A 100 kg hospital robot can run into a door frame at just over 1 m/s, about 54 J, and its rubber bumper needs a wall behind it. The wall stands on the robot's 10 mm aluminium base plate. Its outer face must run 4 mm inside the plate's edge, because the bumper sits on that ledge, and the bumper's lip closes over it 41 mm above the plate. Seen from above, the plate is 552 mm across at its widest line. Ahead of that line the edge has sides of radius 645 centred on it and a nose of radius 108 centred 390 ahead. Behind it come flanks of radius 258 centred on the line, corners of 168 centred 80 behind, and a back of 518 centred 265 ahead. Floors are mopped wet. We need 100 a year.

The wall has to follow a closed curve and join an aluminium plate, so I make it as one strip of 5052 sheet, 4 x 40 mm and about 2.02 m long, laser-cut, rolled and welded down. The tightest bend is the nose, 104 mm outside radius, which is 26 times the thickness and rolls cold. At 40 mm high it stops 1 mm under the bumper's lip.

The weld goes on the inside, since the bumper needs the 4 mm ledge outside. Standing on edge, the strip also stiffens the plate's border. Its ends meet in a single butt joint with a 1 mm gap, which takes up the error of rolling. I put that joint in the middle of the back, away from the nose, which meets most door frames first.

CAD program (FreeCAD, mm):

```python
"""Rim. It stands on the plate's top, z = 0, with its nose toward -y; the widest line lies at y = -60. BASE_PLAN runs 18 inside the plate's edge."""

import math
import FreeCAD as App
import Part
from FreeCAD import Vector

BASE_PLAN = (-60, 258, (480, 90), (235, 500, 150, 240, 0))
RIM_OUT, RIM_T, RIM_H, RIM_GAP = 14, 4, 40, 1
SIDES = (-1, 1)


def polar(r, degrees):
    return r * math.cos(math.radians(degrees)), r * math.sin(math.radians(degrees))


def quarter(half, deep, face, corner=None, side=None, draft=0):
    """Tangent arcs (x, y, radius, from, to) from the middle of a face round to the widest line."""
    first = (0, deep - face)
    if corner is None:
        side = (half**2 + first[1] ** 2 - face**2) / (2 * (half - face))
        turn = math.degrees(math.atan2(side - half, first[1]))
        return [(*first, face, 0, turn), (half - side, 0, side, turn, 90)]
    last = (half - polar(side, draft)[0], -polar(side, draft)[1])
    apart, way = math.dist(first, last), math.degrees(math.atan2(last[1] - first[1], last[0]))
    swing = math.degrees(math.acos((apart**2 + (face - corner) ** 2 - (side - corner) ** 2) / (2 * apart * (face - corner))))
    middle = max(((polar(face - corner, way + k * swing)[0], first[1] + polar(face - corner, way + k * swing)[1]) for k in SIDES), key=sum)
    a, b = (math.degrees(math.atan2(middle[0] - c[0], middle[1] - c[1])) for c in (first, last))
    return [(*first, face, 0, a), (*middle, corner, a, b), (*last, side, b, 90 - draft)]


def arcs(plan):
    """The plan's +x half, from nose to back; an angle is that of the outward normal, from -y."""
    y, half, front, rear = plan
    return [(cx, y - cy, r, a, b) for cx, cy, r, a, b in quarter(half, *front)] + [(cx, y + cy, r, 180 - b, 180 - a) for cx, cy, r, a, b in quarter(half, *rear)[::-1]]


def on_arc(arc, angle, out=0, z=0):
    return Vector(arc[0] + polar(arc[2] + out, angle)[1], arc[1] - polar(arc[2] + out, angle)[0], z)


def outline(plan, z, out=0):
    half = arcs(plan)
    nose, back = half[0], half[-1]
    ring = [(-x, y, r, -b, -a) for x, y, r, a, b in half[-2:0:-1]] + [(*nose[:3], -nose[4], nose[4])] + half[1:-1] + [(*back[:4], 360 - back[3])]
    ends = [(on_arc(p, p[4], out, z) + on_arc(q, q[3], out, z)) * 0.5 for p, q in zip(ring[-1:] + ring, ring)]
    return Part.Wire([Part.Arc(a, on_arc(arc, (arc[3] + arc[4]) / 2, out, z), b).toShape() for arc, a, b in zip(ring, ends, ends[1:] + ends[:1])])


outer = Part.Face(outline(BASE_PLAN, 0, RIM_OUT)).extrude(Vector(0, 0, RIM_H))
inner = Part.Face(outline(BASE_PLAN, 0, RIM_OUT - RIM_T)).extrude(Vector(0, 0, RIM_H))
joint = Part.makeBox(RIM_GAP, 1000, RIM_H, Vector(-RIM_GAP / 2, 0, 0))  # the butt joint
rim = outer.cut(inner).cut(joint)

result = rim
Part.show(result)
```
